On the 12 mm journal of a ball screw, a locknut draws up a pair of angular-contact bearings, and this part passes the nut's force to the inner ring. The ring's face is 17.1 mm across; the seal and outer ring beyond it must not be touched.

Distances count from that face towards the nut. The bearing housing has an 8 mm wall with a 23 mm bore, through which the part reaches. The nut is 19 mm square, too large for the bore, and must run at least 1 mm clear of the wall. Its M12 x 1 thread on the journal ends 9 mm from the bearing. The screw's thrust rises to 2.2 kN and reverses at every change of direction. The machines take 600 a year.

The length follows from two limits. The wall and the nut's clearance need at least 9 mm, and a nut at exactly 9 would run out of thread before it clamped. At 10 mm the nut stands 2 mm off the wall and still has 1 mm of thread to pull on.

The outside diameter is 17 mm, just inside the ring's 17.1, so it can't rub on the seal, and it leaves 3 mm all round in the 23 mm bore. The bore is 12.1 mm and slides over the journal without steering it.

With 0.3 mm chamfers the end faces keep about 85 mm², and 2.2 kN gives 26 MPa. The nut's own clamping force must be at least 2.2 kN too, to hold the rings tight against the thrust. The thrust then adds only in part, as it also relieves the screw's shoulder on the far side of the bearings. Even in full it would make 4.4 kN and 52 MPa; C45 yields only at about 300 MPa, so there is room to clamp harder. I turn it from C45 and blacken it. Steel faces don't bed in under the reversing load, as softer ones could, so the bearings keep their preload. The two faces must be parallel, or the nut would tilt the ring.

CAD program (CadQuery, mm):

```python
"""Bearing spacer."""

import cadquery as cq

result = (
    cq.Workplane("XY")
    .circle(17 / 2)
    .circle(12.1 / 2)
    .extrude(10)
    .edges("%CIRCLE")
    .chamfer(0.3)
)
```
